- Purpose: the beam under a robot's lift. It takes the thrust of the lifting cylinder into the chassis.
- Datum: the face of a steel cross member, which is 80 mm high with its top 210 mm above the floor. The beam starts here.
- A post, 80 mm wide and 40 deep, comes down at 570 to 610 mm from the datum and ends 210 mm above the floor, on top of the beam.
- Two 12 mm lugs for the cylinder's pin are welded on top at 372 mm, 22.5 mm to each side of the centre line.
- Thrust: 5 kN down in use, 8 kN at peak.
- Tubes hang beside it, 50 mm from the centre line and down to 177 mm above the floor.
- 20 a year, near wet and gritty tyres.

The beam spans from the cross member to the post, with the lugs between. At 8 kN the moment under the lugs is 8,000 x 372 x 218 / 590 = 1.1 kN m.

I lay an 80 x 40 x 3 mm box flat. Its 80 mm width matches the post, leaves weld room outside both lugs, whose outer faces are 57 mm apart, and clears the tubes by 10 mm a side. Lying flat costs strength, but about 9,000 mm³ of section modulus still keeps the peak at some 120 MPa, half the yield of S235. Upright, the box would be stronger but too narrow for the lugs.

It is sawn to 610 mm, so that it ends flush with the post's far face. Air leaves by that end during welding, but left open it lets in spray and grit from the tyres, which rust the bare inside. So I shut it with a plastic plug for 80 x 40 x 3 mm box once the frame is painted. The weld to the post is ground flush on that face, so that the plug's rim lies flat. The one 6.5 mm hole underneath then drains the box.

The part in build123d (millimetres):

```python
"""Keel, the beam under the lift. The origin is the middle of the box: the datum face lies at x = -305, and the top, which carries lugs and post, at z = 20."""

from build123d import *

RIVET_NUT = (9, 11, 14)
RAIL_H = 80
RAIL_W = 40
RAIL_WALL = 3
POST_X = 488
END_X = 1098
HANGING = (Align.CENTER, Align.CENTER, Align.MAX)
FLIP = Rot(180, 0, 0)


def drill(d, depth, places):
    with Locations(*places):
        Cylinder(d / 2, depth, align=HANGING, mode=Mode.SUBTRACT)


def box_section(width, height, wall, plane):
    with BuildSketch(plane) as sketch:
        RectangleRounded(width, height, 1.5 * wall)
        RectangleRounded(width - 2 * wall, height - 2 * wall, 0.5 * wall, mode=Mode.SUBTRACT)
    return sketch.sketch


length = END_X - POST_X
width = RAIL_H
height = RAIL_W
nuts = ()

with BuildPart() as part:
    extrude(box_section(width, height, RAIL_WALL, Plane.YZ), length / 2, both=True)  # a plastic plug shuts the end at x = 305 after painting
    if nuts:
        with Locations(*nuts):
            CounterSinkHole(RIVET_NUT[0] / 2, RIVET_NUT[1] / 2, RAIL_WALL, 90)
    else:
        drill(6.5, RAIL_WALL, [Pos(0, 0, -height / 2) * FLIP])

result = part.part
```
